- Takes the motor's torque into a gearbox and drives the bevel pinion shaft.
- Mating pinion: 24 teeth, module 1.5, 30° right-hand helix, no profile shift, 22 mm wide, at 56.29 mm centres.
- Shaft seat 22.02 mm. A key 6 mm wide and 18 mm long, with round ends, stands 2.5 mm out.
- A 32 mm spacer bears on one face and a 32 mm locknut on the other. The seat has 20 mm for the wheel.
- 75 N m at peak, in both directions, at up to 2,037 rpm.
- Splash oil.
- Flanks cannot be ground after hardening.
- Quantity: 1,500 a year.

The centre distance settles the tooth count: 2 × 56.29 × cos 30° / 1.5 = 65 teeth for the pair, so this wheel has 41, left-hand. At 75 N m they carry 75 / 0.0355 = 2.1 kN, and the helix adds 1.2 kN along the shaft, which spacer and locknut take.

The wheel is hobbed from 16MnCr5, case-hardened and tumbled, with the bore ground afterwards. At 74 mm across and 20 mm wide I leave it a solid disc, since recesses would save little and cost another turning cut. Flat faces also give the locknut a square seat.

The 22 mm bore has only 0.02 mm of grip, enough to centre the wheel. The key drives, through a broached keyway 2.8 mm deep. The pinion is 2 mm wider, so the full face stays in mesh.

CAD program (build123d, mm):

```python
"""First wheel."""

import math
from build123d import *

SIDES = (1, -1)
PRESSURE_ANGLE = 20
TOOTH_PLAY = 0.08  # off each helical tooth
FIRST_MODULE = 1.5
FIRST_HELIX = 30
FIRST_TEETH = 41


def pitch_d(module, teeth, helix):
    return module * teeth / math.cos(math.radians(helix))


def tip_d(module, teeth, helix, shift=0):
    return pitch_d(module, teeth, helix) + 2 * module * (1 + shift)


def twist(module, teeth, helix):
    """Degrees that a helical tooth turns in one millimetre."""
    return math.degrees(2 * math.tan(math.radians(helix)) / pitch_d(module, teeth, helix))


def polar(radius, angle):
    return radius * math.cos(math.radians(angle)), radius * math.sin(math.radians(angle))


FIRST_KEY = (6, 6, 18, 3.5, 2.8)
PINION_WHEEL_D = 22
FIRST_WHEEL_W = 20


def shaft_line(*steps):
    """Points (diameter, z) through steps (diameter, from, to, chamfer at from, chamfer at to); a bore's chamfers are negative."""
    points = []
    for d, z0, z1, c0, c1 in steps:
        points += [(d - 2 * c0, z0), (d, z0 + abs(c0))] if c0 else [(d, z0)]
        points += [(d, z1 - abs(c1)), (d - 2 * c1, z1)] if c1 else [(d, z1)]
    return points


def ring_lines(outside, bore, z0, z1, edge=0.5, lead_in=0.5):
    return shaft_line((outside, z0, z1, edge, edge)), shaft_line((bore, z0, z1, -lead_in, -lead_in))


def half_section(outside, inside=None, grooves=()):
    """What a round piece is revolved from: its outside and inside as (diameter, z), less outside grooves (diameter, from, to)."""
    inside = inside or [(0, outside[0][1]), (0, outside[-1][1])]
    with BuildSketch(Plane.XZ, mode=Mode.PRIVATE) as section:
        with BuildLine():
            Polyline(*[(d / 2, z) for d, z in outside + inside[::-1]], close=True)
        make_face()
        for d, z0, z1 in grooves:
            with Locations((d / 2, z0)):
                Rectangle(d, z1 - z0, align=(Align.MIN, Align.MIN), mode=Mode.SUBTRACT)
    return section.sketch


def keyway(width, reach, z):
    """A hub's keyway, toward +x."""
    with BuildSketch(Plane.XY.offset(z), mode=Mode.PRIVATE) as way:
        Rectangle(reach, width, align=(Align.MIN, Align.CENTER))
    return way.sketch


def helical_teeth(module, teeth, helix, shift, z, width):
    """An involute gear body from z up; there a tooth stands on +x."""
    radius = pitch_d(module, teeth, helix) / 2
    pressure = math.atan(math.tan(math.radians(PRESSURE_ANGLE)) / math.cos(math.radians(helix)))
    base, root, tip = radius * math.cos(pressure), radius - module * (1.25 - shift), radius + module * (1 + shift)
    at_base = (math.pi / 2 + 2 * shift * math.tan(math.radians(PRESSURE_ANGLE))) / teeth - TOOTH_PLAY / radius / 2 + math.tan(pressure) - pressure
    start = max(base, root)
    radii = [start + (tip - start) * (k / 5) ** 1.5 for k in range(6)]
    flank = [(r, math.degrees(at_base - math.tan(math.acos(base / r)) + math.acos(base / r))) for r in radii]
    step, foot = 360 / teeth, flank[0][1]
    with BuildLine(mode=Mode.PRIVATE) as tooth:
        for side in SIDES:
            Spline(*[polar(r, side * half) for r, half in flank])
            if root < base:
                Line(polar(root, side * foot), polar(base, side * foot))
        ThreePointArc(*[polar(tip, k * flank[-1][1]) for k in (-1, 0, 1)])
        ThreePointArc(*[polar(root, angle) for angle in (foot, step / 2, step - foot)])
    outline = Face(Wire([edge.moved(Location((0, 0, z), (0, 0, k * step))) for k in range(teeth) for edge in tooth.edges()]))
    return Solid.extrude_linear_with_rotation(outline, (0, 0, z), (0, 0, width), width * twist(module, teeth, helix))


FIRST_WHEEL_LINES = ring_lines(tip_d(FIRST_MODULE, FIRST_TEETH, FIRST_HELIX), PINION_WHEEL_D, 0, FIRST_WHEEL_W, 0)

with BuildPart() as wheel:
    add(helical_teeth(FIRST_MODULE, FIRST_TEETH, -FIRST_HELIX, 0, 0, FIRST_WHEEL_W))
    revolve(half_section(FIRST_WHEEL_LINES[1]), Axis.Z, mode=Mode.SUBTRACT)
    extrude(keyway(FIRST_KEY[0], PINION_WHEEL_D / 2 + FIRST_KEY[4], 0), FIRST_WHEEL_W, mode=Mode.SUBTRACT)

result = wheel.part
```
